- Needed: 240 a year, six to a machine.
- Purpose: cross bearer under the plate of a router table that carries 1,000 kg.
- Datum: table centre line x = 0; underside of the bearer z = 0.
- It fits between two side members whose inner faces are at x = ±760.
- It rests on two lengthwise beams, 80 wide, centred at x = ±480. Two lighter ones, centred at ±785, catch its ends.
- The table's drive hangs under the middle two bearers, on a block 120 wide at x = 0. At its 18 kN peak, each takes 15 kN vertically and 9 kN along the table.
- A bar 50 wide lies along its top at z = 50 and carries the table plate.
- Bearers are 300 apart. A heavy part may rest on two of them: 5 kN each, spread along the length.
- The frame is heated to 600 °C once joined; no air may be trapped.

With 50 mm of height and a free span of 880 between the beams, I use flat-lying hollow section, 100 × 50 × 6, in S235. It is sawn square to 1,520 to fit between the side members, and welded.

The load is 5,000 / 1,520 = 3.3 N/mm. Taken as a simple span of 880, that gives 3.2 × 10⁵ / 2.35 × 10⁴ = 14 MPa and about 0.2 mm of sag. The drive's peak is harder on the middle two: 3.3 × 10⁶ / 2.35 × 10⁴ + 2.0 × 10⁶ / 3.58 × 10⁴ = 196 MPa, under the steel's 235. The welded bar on top helps; the bending at that peak is to be measured.

The 100 mm width gives the 50 mm bar a ledge of 25 on each side for its welds.

Both ends close against the side members, so a 7 mm vent is drilled through one upright wall at mid-length. The tube is painted after welding.

The part in FreeCAD (millimetres):

```python
"""Deck joist. Here its length runs along z and y points up; the origin is at mid-length, 25 above the underside."""

import FreeCAD as App
import Part
from FreeCAD import Vector

VENT = 7
TABLE_W = 1720
TABLE_L = 2250
DECK_TUBE = (100, 50, 6)
LEFT = Vector(-1, 0, 0)


def slab(w, h, z0, z1, r):
    box = Part.makeBox(w, h, z1 - z0, Vector(-w / 2, -h / 2, z0))
    return box.makeFillet(r, [e for e in box.Edges if e.BoundBox.ZLength > (z1 - z0) / 2])


def tube(section, length):
    """A hollow section along z, with corners of twice its wall."""
    w, h, wall = section
    outer = slab(w, h, -length / 2, length / 2, 2 * wall)
    inner = slab(w - 2 * wall, h - 2 * wall, -length / 2, length / 2, wall)
    return outer.cut(inner)


def vent(section, side):
    """A hole through the wall on this side, midway along a tube."""
    return Part.makeCylinder(VENT / 2, max(section), Vector(0, 0, 0), side)


DECK = (TABLE_W - DECK_TUBE[0], TABLE_L - DECK_TUBE[0])
section = DECK_TUBE
length = DECK[0] - DECK_TUBE[0]
side = LEFT

piece = tube(section, length).cut(vent(section, side))

result = piece
Part.show(result)
```
